A transfer cart's battery hangs under its deck: 24 lead-acid cells, each 146 x 93 mm and 345 mm high, in three columns and eight rows. The holder is fitted empty from below; the cells follow from above.

- Sideways there are 525 mm between frame members.
- Lengthwise it hangs from two cross members. Their flanges leave an opening of 765 mm, and their undersides are 263 mm above the cells' feet.
- Each flange has three M12 threads, 160 mm apart and 32 mm in from its edge. The welded frame may be 4 mm out.
- Foam pads, 8 mm thick, wedge the cells on all four sides.
- A 12 mm tapped flat goes on each long side, flush with the cells' tops, for the bars that hold them down.
- Battery and fittings weigh 400 kg.
- Spilt water must drain.
- 60 a year.

At 60 a year a folded box beats a pressed one. I laser-cut a cross from 4 mm S235, fold flanges outward on its ends, then fold up ends and sides and weld the four corners.

The cells take 438 x 744 mm. Inside, the tray is 448 x 756, so the pads are squeezed to 5 or 6 mm and grip. The end walls stop at the cross members' undersides, where their flanges bolt on. The side walls go on up to 337 mm, and the 12 mm flat brings them level with the cells.

Each end carries about 2 kN, 34.5 mm from wall to bolts. Over a flange some 447 mm wide that is about 57 MPa.

The six bolt holes are 20 mm wide, so each M12 can float 4 mm with a thick washer under it. At the foot of each corner the walls stop over a rounded relief, which keeps the folds apart and lets water out.

The model, in CadQuery:

```python
"""Battery tray. A folded box; each upright corner is shut by a MAG fillet outside, whose bead is not drawn"""

import cadquery as cq

DECK_H = 600
DECK_T = 8
UNDER_DECK = DECK_H - DECK_T
HATCH_X = -462
CROSS_H = 160
CROSS_FLANGE = 65
UNDER_CROSS = UNDER_DECK - CROSS_H
AXLE_Y, BAY = 1100, 460  # each row of wheels stands in a bay between two cross beams
BAY_IN = AXLE_Y - BAY / 2
MID_WEB = 25
BATTERY_BAY = BAY_IN + MID_WEB - 2 * CROSS_FLANGE
CELL = (146, 93, 345)
TRAY_T, TRAY_R, TRAY_W, TRAY_Z, TRAY_FLANGE, TRAY_BOLT_PITCH = 4, 5, 456, 165, 64, 160
TRAY_L, TRAY_H, TRAY_SIDE = BATTERY_BAY - 1, UNDER_CROSS - TRAY_Z, TRAY_T + CELL[2]
TRAY_GAP, TRAY_RELIEF, TRAY_RELIEF_R = 0.3, TRAY_R + 2 * TRAY_T, 3  # the walls meet edge to edge, over a rounded relief that drains each corner
TRAY_BOLT_IN = 32  # from the tip of a cross beam's flange
TRAY_HOLE = 20
TRAY_RAIL_T = 12

TRAY_BOLTS_X = [HATCH_X + k * TRAY_BOLT_PITCH for k in (-1, 0, 1)]
TRAY_HOLES = [(x - HATCH_X, end * (BATTERY_BAY / 2 + TRAY_BOLT_IN)) for end in (-1, 1) for x in TRAY_BOLTS_X]

end, side, floor = (TRAY_L - TRAY_T) / 2, (TRAY_W - TRAY_T) / 2, TRAY_T / 2
outer_r = TRAY_R + TRAY_T

# floor, end walls and the flanges they hang by
hanger = (
    cq.Workplane("YZ")
    .moveTo(0, 0)
    .lineTo(TRAY_L / 2 - outer_r, 0)
    .tangentArcPoint((outer_r, outer_r))
    .lineTo(TRAY_L / 2, TRAY_H - outer_r)
    .tangentArcPoint((TRAY_R, TRAY_R))
    .lineTo(end + TRAY_FLANGE, TRAY_H - TRAY_T)
    .lineTo(end + TRAY_FLANGE, TRAY_H)
    .lineTo(TRAY_L / 2 + TRAY_R, TRAY_H)
    .tangentArcPoint((-outer_r, -outer_r))
    .lineTo(TRAY_L / 2 - TRAY_T, outer_r)
    .tangentArcPoint((-TRAY_R, -TRAY_R))
    .lineTo(0, TRAY_T)
    .mirrorY()
    .extrude(TRAY_W / 2 - TRAY_T - TRAY_GAP, both=True)
    .cut(
        cq.Workplane("XY")
        .rarray(TRAY_W, 1, 2, 1)
        .rect(2 * TRAY_RELIEF, 2 * TRAY_L)
        .extrude(TRAY_RELIEF)
    )
)

# floor and side walls
wall = (
    cq.Workplane("XZ")
    .moveTo(0, 0)
    .lineTo(TRAY_W / 2 - outer_r, 0)
    .tangentArcPoint((outer_r, outer_r))
    .lineTo(TRAY_W / 2, TRAY_SIDE - TRAY_RAIL_T)
    .lineTo(TRAY_W / 2 - TRAY_T, TRAY_SIDE - TRAY_RAIL_T)
    .lineTo(TRAY_W / 2 - TRAY_T, outer_r)
    .tangentArcPoint((-TRAY_R, -TRAY_R))
    .lineTo(0, TRAY_T)
    .mirrorY()
    .extrude(TRAY_L / 2 - TRAY_T - TRAY_GAP, both=True)
    .cut(
        cq.Workplane("XY")
        .rarray(1, TRAY_L, 1, 2)
        .rect(2 * TRAY_W, 2 * TRAY_RELIEF)
        .extrude(TRAY_RELIEF)
    )
)

# middles of the inner edges of one corner's relief: in the floor, under the end wall, under the side wall
relief_x, relief_y = TRAY_W / 2 - TRAY_RELIEF, TRAY_L / 2 - TRAY_RELIEF
relief_edges = [
    cq.Vector(relief_x, relief_y, floor),
    cq.Vector(relief_x, end, TRAY_RELIEF),
    cq.Vector(side, relief_y, TRAY_RELIEF),
]


def in_relief(edge):
    c = edge.Center()
    middle = cq.Vector(abs(c.x), abs(c.y), c.z)
    return any((middle - p).Length < 0.1 for p in relief_edges)


tray = hanger.union(wall).edges().filter(in_relief).fillet(TRAY_RELIEF_R)
tray = tray.cut(
    cq.Workplane("XY").pushPoints(TRAY_HOLES).circle(TRAY_HOLE / 2).extrude(TRAY_SIDE)
)

result = tray
```
